The bottom head of a reactor stands on four rubber buffers on its lift, and between each buffer and the head's domed underside a foot is needed, 24 a year. Heights count down from the head's seal face: 517 mm from the vertical axis the dome's skin, 10 mm of stainless steel with an outer radius of 2,041 mm, lies at 270 mm, and the buffer's level top, 75 mm across with an M12 stud standing 20 mm out of it, lies at 305 mm. If the head is driven hard against the vessel, the lift can push with 60 kN, or 15 kN a foot; the place is dry and near room temperature.

This is a short spacer with one level end and one sloping end, so a saw makes nearly all of it. I take 75 mm round bar, the buffer's own size, so that the rubber's end plate is backed all over. The stress is only 15 kN / 4,305 mm² = 3.5 MPa beside the tapped hole.

The dome slopes by asin(517 / 2,041) = 14.7° here, and the top is mitred to that angle. A spherical seat would gain nothing: over 75 mm the dome leaves a flat cut by about 0.3 mm, which the weld closes. On its axis the foot is 35 mm long.

The M12 hole is 26 mm deep. It takes the whole 20 mm stud and still ends about 7 mm short of the sloping face, so it stays blind.

304L welds to the stainless skin and needs no paint.

CAD program (build123d, mm):

```python
"""Head foot. Its top is cut to the slope of the dome. z = 0 on the buffer's top, z points up to the dome, and x outward from the head's axis."""

import math
from build123d import *

BORE_R, WALL, WATER_GAP, JACKET = 780, 12, 23, 6
JACKET_R = BORE_R + WALL + WATER_GAP + JACKET
LUG_X = 255
HEAD_T = 50
CROWN_R = 2000
KNUCKLE_R = 100
SKIRT = 20
CROWN_Z = HEAD_T + SKIRT - math.sqrt((CROWN_R - KNUCKLE_R) ** 2 - (BORE_R - KNUCKLE_R) ** 2)  # centre of the crown's sphere
DOME_R = CROWN_R + JACKET_R - BORE_R
FOOT_D, FOOT_TAP_DEEP = 75, 26
BEAM_TOP_H = -355
FOOT_Y = 450
MOUNT_T = 50
LOW = (Align.CENTER, Align.CENTER, Align.MIN)


def dome(r):
    """Height of a head's outer skin over its seal face."""
    return CROWN_Z + math.sqrt(DOME_R**2 - r**2)


def stepped(*steps, bores=(), chamfers=()):
    """A turned piece: steps and bores are (diameter, from z, to z), chamfers (diameter, z, size)."""
    with BuildPart() as piece:
        for rounds, mode in ((steps, Mode.ADD), (bores, Mode.SUBTRACT)):
            for d, z0, z1 in rounds:
                with Locations((0, 0, z0)):
                    Cylinder(d / 2, z1 - z0, align=LOW, mode=mode)
        for d, z, size in chamfers:
            chamfer(piece.edges().filter_by(GeomType.CIRCLE).sort_by(lambda rim: rim.distance_to((d / 2, 0, z)))[0], size)
    return piece.part


FOOT_R = math.hypot(LUG_X, FOOT_Y)
FOOT_L, FOOT_SLANT = -BEAM_TOP_H - MOUNT_T - dome(FOOT_R), math.degrees(math.asin(FOOT_R / DOME_R))

with BuildPart() as foot:
    add(stepped((FOOT_D, 0, FOOT_L + 20), bores=[(12, 0, FOOT_TAP_DEEP)]))
    split(bisect_by=Plane.XY.offset(FOOT_L).rotated((0, -FOOT_SLANT, 0)), keep=Keep.BOTTOM)

result = foot.part
```
